This hollow link joins a robot arm's upright first joint to its level second joint. Datum: where their axes cross, Z up, Y along the second. Sizes in mm.

- First joint: collar 74.09 dia, z −141.5 to −130; 12 radial M3 threads at z −135.5; key 5 wide, 2.7 proud, z −141 to −131, 6° from −Y toward +X, midway between two threads. Its gear, 70 dia, reaches z −97.9.
- Second joint's unit: seats at y 4, entering toward +Y. Pilot 71.93; 12 M2.5 screws on a 79 circle, first 15° off Z; 2.5 dowel at z 39.5. Behind the seat it is 71.4 dia to 28 deep, 62 to 37, 48 to 43.6, and 45 to 47 over the board's sockets.
- Both units are 86 outside. A band 1.2 thick covers the radial screws.
- Four cables need slack turns, about 42 wide in all.
- 107 N m peak at either joint.
- Wiped daily; 400 a year.

The cavity turns a right angle and must be wide in the middle for the cables, yet narrow at both ends where the units seat. Only a core that is broken out can form that, so I choose a sand casting in A356 with 3.6 mm walls, machined at its ends.

The skin runs as one surface from the 86 mm tube into a dome about 62 mm from the upright axis, which covers the second unit's 47 mm depth. The neck is about 59 × 72 mm at its slimmest. At 107 N m it sees 107,000 / 9,600 = 11 MPa.

The lower end is bored to 74.1 for a close fit on the collar and turned to 84 outside. That leaves almost 5 mm of wall, enough to sink the M3 heads below the band. The key's slot is open at its mouth, so the link slides straight on. Stepped bores behind the upper seat clear the brake and board where the cast wall closes in. They thin it to about 2.8 mm at the board, and the gear's bore below thins it to about 2.4 mm at its top edge. A ring that thin all round, 73 mm in mean diameter, would see 107,000 / 10,000 = 11 MPa, no more than the neck.

CAD program (FreeCAD, mm):

```python
"""Shoulder link."""

import FreeCAD as App
import Part
from FreeCAD import Vector
import math

BASE_HEIGHT, SHOULDER_HEIGHT = 114, 261
POSE = (-6, 35, 0, -79.5, 38.5, -84.5, 1)
WALL = 3.6
SHOULDER_ROWS = ((-43, -130, 43, -130, 43), (-43, -114, 43, -122.5, 43), (-43, -97, 48.5, -108.5, 42), (-14.5, -80, 57, -86, 37.5), (7.5, -62.5, 63, -51, 35.5),
                 (11, -48, 63, -21, 38), (10, -44, 60, 12, 41), (8, -43, 50, 40, 43), (6, -43, 20, 43, 43), (4, -43, 4, 43, 43))
SECTIONS_A_ROW = 4
FLANGE = 2
BAND_TO = 17
BAND_STEP = 1
SLEEVE_FROM = 5.5
BEARING_FROM = 6
SCREW_ROW = 11.5
RIM, LEDGE, CORE_STOCK = 9, 1.5, 1.5  # the rims inside a link's two ends, and what boring takes off them
SEAT_WEB = 1.5
FIRST_SCREW = 15  # degrees from the key, which lies between two sleeve screws
COVER = 2.6
SHIELD_FLANGE = 2
GEAR_ROOM = 0.6
KEY = (5, 5, 10)
KEY_SLOT_TO = 16.3
KEY_PLAY = 0.02
PITCH = {2: 0.4, 2.5: 0.45, 3: 0.5, 4: 0.7}
CLEAR = {2: 2.4, 2.5: 2.9, 3: 3.4}
CAP_HEAD = {2: 3.8, 2.5: 4.5, 3: 5.5}
FLAT_HEAD = {2: 4.48, 2.5: 5.6, 3: 6.72}
DOWEL_HOLE = 2.48
DOWEL_LENGTH = 6
STANDOFF = 5

# The large joint unit, which both drives this link and sits in its seat
shield, brake_width = 3.5, 9
board, board_thick, parts = 48, 1.6, 3.9
tube, pilot, mount_circle, mount, mounts = 86, 72, 79, 2.5, 12
count, sink, floor = 12, 1.1, -2.5
stack, winding, brake = 14, 3.5, 62
roller = (40, 65, 10)
gear, cup_length = 70, 29

# Levels along the joint's axis
band_seat = tube - 2 * BAND_STEP
sleeve = round(mount_circle - CAP_HEAD[mount] - 0.4, 1)  # the mount screws pass outside the output ring; where its key stands over one, the key must come off first
bearing_to = BEARING_FROM + roller[2]
cup_from = bearing_to + SEAT_WEB
gear_to = cup_from + cup_length
stack_to = floor - 0.5 - winding
stack_from = stack_to - stack
shield_to = stack_from - winding - 0.5
shield_from = shield_to - shield
back = shield_from + SHIELD_FLANGE
brake_from = shield_from - brake_width
board_to = brake_from - STANDOFF
board_from = board_to - board_thick

# The link is screwed on one unit's output by its sleeve, and carries the next unit in its seat
Z = Vector(0, 0, 1)
BASE_SEAT = App.Placement(Vector(0, 0, BASE_HEIGHT), App.Rotation(Z, 90))
LINK_PLACE = App.Placement(Vector(0, 0, SHOULDER_HEIGHT), App.Rotation(Z, POSE[0] + 180))
SLEEVE_PLACE = LINK_PLACE.inverse() * BASE_SEAT
SEAT_PLACE = App.Placement(Vector(0, SHOULDER_ROWS[-1][0], 0),
                           App.Rotation(Vector(0, 0, -1), Vector(1, 0, 0), Vector(0, -1, 0), "ZXY"))


def polar(r, angle):
    return r * math.cos(math.radians(angle)), r * math.sin(math.radians(angle))


def circle(d, count, start=0):
    return [polar(d / 2, start + 360 * k / count) for k in range(count)]


def placed(shape, place):
    return shape.transformed(place.toMatrix())


def radial():
    """The sleeve's screws, with Z outward from the band's seat."""
    return [App.Placement(Vector(), App.Rotation(Z, FIRST_SCREW + 360 * k / count))
            * App.Placement(Vector(band_seat / 2, 0, SCREW_ROW), App.Rotation(Vector(0, 1, 0), 90))
            for k in range(count)]


def turned(contour):
    """A solid turned about Z from its half section (diameter, z)."""
    points = [Vector(d / 2, 0, z) for d, z in contour]
    return Part.Face(Part.makePolygon(points + points[:1])).revolve(Vector(), Z, 360)


def bore(d, depth):
    return Part.makeCylinder(d / 2, depth, Vector(0, 0, -depth))


def tap_depths(d, grip):
    """Depth of the thread and of its drilling, for a screw that goes in by grip."""
    return round(grip + 1.6 * PITCH[d], 1), round(grip + 3.4 * PITCH[d], 1)


def tapped(d, grip):
    thread, drilled = tap_depths(d, grip)
    return bore(d, thread).fuse(bore(d - PITCH[d], drilled))


def countersunk(d, depth, sink=0.0):
    top = FLAT_HEAD[d] / 2 + sink + 0.3
    hole = Part.makeCylinder(CLEAR[d] / 2, depth + 0.3, Vector(0, 0, -depth))
    head = Part.makeCone(d / 2, top, top - d / 2, Vector(0, 0, 0.3 - (top - d / 2)))
    return hole.fuse(head)


def sleeve_bore():
    """What is bored out of a sleeve: the output ring's seat, and room for the gear."""
    room, end = gear + GEAR_ROOM, gear_to + COVER + GEAR_ROOM / 2
    return turned([(0, SLEEVE_FROM), (sleeve + 1, SLEEVE_FROM), (sleeve, SLEEVE_FROM + 0.5), (sleeve, BAND_TO),
                   (room, BAND_TO), (room, end), (0, end)])


def key_slot():
    """The slot through a sleeve's wall, open at its mouth."""
    width = KEY[0] + KEY_PLAY
    return Part.makeBox((tube - sleeve) / 2 + 1, width, KEY_SLOT_TO - SLEEVE_FROM,
                        Vector(sleeve / 2 - 1, -width / 2, SLEEVE_FROM))


def seat_bore():
    return turned([(0, back - 4.3), (pilot, back - 4.3), (pilot, -0.5), (pilot + 1, 0), (0, 0)])


def board_room():
    """Where a neck closes in on a joint unit, the cast wall is milled clear of the brake, the board and its parts. Diameter and floor of each step."""
    return [(brake + 1.2, brake_from - 0.5), (board + 1.4, board_from - 0.5), (board - 1, board_from - parts)]


def station(rows, t):
    """The section at t, from 0 at the first row to the last row's number, on the cubic B-spline that the rows steer."""
    rows = [[2 * a - b for a, b in zip(*rows[:2])], *rows, [2 * b - a for a, b in zip(*rows[-2:])]]
    k = max(min(int(t), len(rows) - 4), 0)
    u = t - k
    weights = ((1 - u) ** 3, 3 * u ** 3 - 6 * u * u + 4, -3 * u ** 3 + 3 * u * u + 3 * u + 1, u ** 3)
    return [sum(w * row[i] for w, row in zip(weights, rows[k:k + 4])) / 6 for i in range(5)]


def skin_point(rows, t, angle):
    y0, z0, y1, z1, half = station(rows, t)
    back = (1 - math.cos(angle)) / 2
    return Vector(half * math.sin(angle), y0 + (y1 - y0) * back, z0 + (z1 - z0) * back)


def shell_point(rows, t, angle, wall):
    """The point that lies wall under the skin."""
    along = skin_point(rows, t + 1e-4, angle) - skin_point(rows, t - 1e-4, angle)
    around = skin_point(rows, t, angle + 1e-4) - skin_point(rows, t, angle - 1e-4)
    normal = around.cross(along)
    normal.normalize()
    return skin_point(rows, t, angle) - normal * wall


def spline(points, start, end):
    """The cubic spline through points at the parameters 0, 1, 2..., with start and end as its end derivatives."""
    last = len(points) - 1
    rests, weights = [start], [0.0]
    for i in range(1, last):
        weight = 1 / (4 - weights[-1])
        rests.append(((points[i + 1] - points[i - 1]) * 3 - rests[-1]) * weight)
        weights.append(weight)
    slopes = [end]
    for rest, weight in zip(rests[::-1], weights[::-1]):
        slopes.append(rest - slopes[-1] * weight)
    slopes = slopes[::-1]
    poles = [points[0], points[0] + start * (1 / 3)]
    for i in range(1, last):
        poles.append(points[i] * 2 - points[i + 1] + (slopes[i] * 2 + slopes[i + 1]) * (1 / 3))
    poles += [points[-1] - end * (1 / 3), points[-1]]
    curve = Part.BSplineCurve()
    curve.buildFromPolesMultsKnots(poles, [4] + [1] * (last - 1) + [4], [float(i) for i in range(last + 1)], False, 3)
    return curve.toShape()


def link_body(rows, wall=0.0):
    """One smooth loft from the roll end, round the dome, to the pitch face; with wall, the room inside it."""
    sections, steps = [], 12
    for k in range(SECTIONS_A_ROW * (len(rows) - 1) + 1):
        points = [shell_point(rows, k / SECTIONS_A_ROW, math.pi * i / steps, wall) for i in range(steps + 1)]
        speed = points[1].x * (math.pi / steps) / math.sin(math.pi / steps)
        sections.append(Part.Wire([spline(points, Vector(speed, 0, 0), Vector(-speed, 0, 0))]))
    half = Part.makeLoft(sections, False, False, False, 8).Faces[0]
    origin, across = Vector(), Vector(1, 0, 0)
    ends = [Part.Face(Part.Wire(end.Edges + end.mirror(origin, across).Edges)) for end in (sections[0], sections[-1])]
    skin = Part.makeCompound([half, half.mirror(origin, across)] + ends)
    skin.sewShape()
    return Part.makeSolid(skin.Shells[0])


def rim(bore, tube, face, back):
    """Narrows a core to bore from an end's face to the rim's back, from where it runs into the wall at 45 degrees."""
    way, d = math.copysign(1, back - face), tube - 2
    return turned([(d, face - way), (d, back + way * (d - bore) / 2), (bore, back), (bore, face - way)])


def link_core():
    """The room in a link as it is cast: a rim is left inside each end."""
    core = link_body(SHOULDER_ROWS, WALL)
    core = core.cut(placed(rim(gear + GEAR_ROOM - 2 * CORE_STOCK, tube + 4, SLEEVE_FROM, BAND_TO + LEDGE), SLEEVE_PLACE))
    return core.cut(placed(rim(pilot - 2 * CORE_STOCK, tube, 0, -RIM), SEAT_PLACE))


band = Part.makeCylinder(band_seat / 2, BAND_TO - SLEEVE_FROM, Vector(0, 0, SLEEVE_FROM))
shell = link_body(SHOULDER_ROWS).fuse(placed(band, SLEEVE_PLACE)).removeSplitter()
shell = shell.cut(link_core())

# The sleeve: its bore, screws and key slot
shell = shell.cut(placed(sleeve_bore(), SLEEVE_PLACE))
sleeve_wall = (band_seat - sleeve) / 2
screw = countersunk(3, sleeve_wall + 1, sink)
shell = shell.cut([placed(screw, SLEEVE_PLACE * spot) for spot in radial()])
shell = shell.cut(placed(key_slot(), SLEEVE_PLACE))

# The seat of a joint unit: pilot bore, tapped holes and dowel
shell = shell.cut(placed(seat_bore(), SEAT_PLACE))
hole = tapped(mount, 8 - FLANGE)
holes = [hole.translated(Vector(x, y, 0)) for x, y in circle(mount_circle, mounts, 180 / mounts)]
x, y = polar((pilot + tube) / 4, 180)
holes.append(bore(DOWEL_HOLE, DOWEL_LENGTH - FLANGE + 0.5).translated(Vector(x, y, 0)))
shell = shell.cut([placed(h, SEAT_PLACE) for h in holes])
for d, depth in board_room():
    shell = shell.cut(placed(bore(d, -depth), SEAT_PLACE))

result = shell
Part.show(result)
```
